A service cover closes the underside of a robot's base, and coolant mist must not get past it. This part seals the joint. Datum: the base's vertical axis.

- The cast base has a flat, machined land from its 206 mm opening out to a 227 mm recess wall.
- The cover is a thin flat disc, 226 mm across.
- Eight M3 screws on a 216 mm circle, the first at 0°, pass through the joint.
- The screws are small and the cover bends easily, so the seal must close under light pressure.
- The cover comes off for service and goes back on the same seal.
- 400 a year.

A thin cover on M3 screws can't squeeze solid rubber evenly, so I choose closed-cell foam, 1.5 mm thick. Squeezed to 1 mm it gives up a third of its height, which leaves some travel for a cover that bows between screws. Nothing in the joint stops the cover at 1 mm, and screws driven tight would crush the foam flat around them. So each screw is turned until its head just brings the cover on to the foam, and then one turn more, which is 0.5 mm on an M3 thread. As so little load holds them, the screws need a medium locking compound, fresh at each service.

The ring runs from 206 to 226 mm and so uses the whole land under the cover, with 0.5 mm to the recess wall. The screws pass through its middle in 3.4 mm holes, with 3.3 mm of foam on either side of each. That way the pressure stays centred and the cover doesn't tip over an edge.

The outline is flat and simple. A laser cuts it from sheet without a die, which suits 400 a year.

The part in CadQuery (millimetres):

```python
"""Base gasket."""

import cadquery as cq

CLEARANCE = {2: 2.4, 2.5: 2.9, 3: 3.4, 4: 4.5, 5: 5.5, 6: 6.6, 8: 9, 10: 11, 12: 13.5}
BASE_OPENING = 206
COVER_D = 226
COVER_PCD = 216
COVER_SCREW = 3
COVER_SCREWS = 8
FOAM_T = 1.5

gasket = (
    cq.Workplane("XY")
    .circle(COVER_D / 2)
    .circle(BASE_OPENING / 2)
    .polarArray(COVER_PCD / 2, 0, 360, COVER_SCREWS)
    .circle(CLEARANCE[COVER_SCREW] / 2)
    .extrude(FOAM_T)
)

result = gasket
```
